- Fixes the top of a landing leg to the underside of a drone's deck. Datum: where the leg's axis meets the deck.
- The leg is a tube of 15.875 mm, leaning 25° outward. Its end stands 11 mm from the datum along its axis, and it has a cross hole for an M3 bolt, running fore and aft, at 21 mm.
- The deck is 1.52 mm sheet with M4 threads 18 and 30 mm inboard of the datum. It ends in a round rim of 146 mm radius, which crosses aslant: 0.9 mm inboard of the datum in the leg's plane, 11 mm outboard of it 10 mm nearer the drone's middle, and 16 mm inboard of it 10 mm farther away.
- A hard landing pushes the foot up with 520 N, 317 mm below the deck and 148 mm outboard. Cross bars further down help to hold the leg.
- Where it passes the shell just below the deck, there is room for 38 mm inboard, 17 mm outboard and 12 mm to each side.
- The leg must slide in from below.
- 800 a year.

The leg pushes along its axis with about 520 N x cos 25° = 470 N and also tries to tilt. So the push goes onto the bottom of a blind bore, not onto the bolt: the bore starts 11 mm from the deck, where the tube ends, and is 19 mm deep.

The bore is 16 mm, so the tube slides in with 0.125 mm of play. The body round it is 20 mm wide, which leaves walls of 2 mm. A 3.2 mm hole takes the cross bolt.

A flange 6.4 mm thick reaches 35 mm inboard over both M4 screws. A landing tilts the bracket so that its top presses on the deck's rim and the screws pull. The rim crosses close to the datum, so the screws have levers of only about 17 and 29 mm, and most of the top outboard of the datum has no deck over it. The inside corner below the flange has a 5 mm radius, as the bending crosses it there.

It is milled from 6061: the slanted profile in one setting, then the bore. How much tilt the short grip bears needs a drop test.

CAD program (CadQuery, mm):

```python
"""Leg bracket."""

import math
import cadquery as cq

M4_CLEAR = 4.5
SPLAY = 25
SIN, COS = math.sin(math.radians(SPLAY)), math.cos(math.radians(SPLAY))
BRACKET_W, BRACKET_L, BRACKET_LAP, BRACKET_FLANGE, BRACKET_SCREWS = 20, 30, 19, (35, 6.4), (-18, -30)
BRACKET_FILLET, BRACKET_BOLT = 5, 21
HANGER_BORES = (16, 12.8)


def rod(d, start, end, direction):
    """A cylinder that lies along a direction from the origin."""
    origin = tuple(start * c for c in direction)
    plane = cq.Plane(origin=origin, xDir=(0, 1, 0), normal=direction)
    return cq.Workplane(plane).circle(d / 2).extrude(end - start)


def bracket_profile():
    """Seen along y. The origin is where the leg's axis meets the deck."""
    half, (reach, thick) = BRACKET_W / 2, BRACKET_FLANGE
    end = [(BRACKET_L * SIN + side * half * COS, -BRACKET_L * COS + side * half * SIN) for side in (-1, 1)]
    return [(-reach, 0), (-reach, -thick), (thick * SIN / COS - half / COS, -thick), *end, (half / COS, 0)]


profile = bracket_profile()
corner_x, corner_z = profile[2]  # where the flange meets the leg

part = (
    cq.Workplane("XZ")
    .polyline(profile)
    .close()
    .extrude(BRACKET_W / 2, both=True)
    .edges(cq.selectors.NearestToPointSelector((corner_x, 0, corner_z)))
    .fillet(BRACKET_FILLET)
)
part = part.cut(rod(HANGER_BORES[0], BRACKET_L - BRACKET_LAP, BRACKET_L, (SIN, 0, -COS)))

bolt = (
    cq.Workplane("XZ")
    .center(BRACKET_BOLT * SIN, -BRACKET_BOLT * COS)
    .circle(1.6)
    .extrude(BRACKET_W, both=True)
)
screws = (
    cq.Workplane("XY")
    .pushPoints([(x, 0) for x in BRACKET_SCREWS])
    .circle(M4_CLEAR / 2)
    .extrude(BRACKET_L, both=True)
)

result = part.cut(bolt).cut(screws)
```
